Two equal pins work with the latch lever of an oven door. One, on the cabinet, is caught by the lever's hook; the other, on the door, stops the open lever. Each stands out from the inner face of a steel bridge over a flat panel.

- Bridge: 2.5 mm thick, with a 5.4 mm hole. Its outer face should end up flush.
- Panel: 13.5 mm from the bridge's inner face. The pin must not touch it, and the lever must not slip between the two.
- Lever: 4 mm thick, its middle 4.15 mm from the bridge's inner face. Its notch and its open angle are laid out for a contact diameter of 6 mm.
- Worst load, on the stop: a hand pushes the handle with 70 N at 52 mm from the pivot, and the pin resists at 12.7 mm, so it takes 286 N sideways.
- The lever slides on the pin at every closing, with grease.
- 800 pins a year.

Held at one end and pushed sideways, the pin is a short cantilever. It is turned from mild steel S235 bar, which welds readily to the steel bridge.

A spigot, 5 mm in diameter and 2.5 mm long, fills the bridge's thickness and is plug-welded and ground flush. The step up to 6 mm is wider than the 5.4 mm hole, so the shoulder seats on the inner face and sets how far the pin stands out.

The 6 mm part is the lever's contact diameter. It is 12 mm long and ends 1.5 mm from the panel: it doesn't touch, and a 4 mm lever can't get past its end.

The spigot at the shoulder is the weakest section. With 286 N acting 4.15 mm away, it sees 286 × 4.15 / (π × 5³ / 32) = 97 MPa, well below the steel's 235 MPa yield.

Both ends have 0.3 mm chamfers, and the one on the spigot helps it into its hole.

The part in build123d (millimetres):

```python
"""Catch pin. z = 0 is the bridge's outer face; its inner face is at z = 2.5, and the panel lies above, at z = 16."""

from build123d import *

HAT_T = 2.5
KEEPER = (76, 115, 97, 5)
CATCH_D = 6
CATCH_L = 12
PIN_CHAMFER = 0.3
CATCH_PIN = [(KEEPER[3], HAT_T), (CATCH_D, CATCH_L)]
UP = (Align.CENTER, Align.CENTER, Align.MIN)


def make_turned(*steps):
    """A pin of (diameter, length) steps from z = 0 upward, both ends chamfered."""
    with BuildPart() as pin:
        z = 0
        for d, length in steps:
            with Locations((0, 0, z)):
                Cylinder(d / 2, length, align=UP)
            z += length
        ends = pin.edges().filter_by(GeomType.CIRCLE).group_by(Axis.Z)
        chamfer(ends[0] + ends[-1], PIN_CHAMFER)
    return pin.part


result = make_turned(*CATCH_PIN)
```
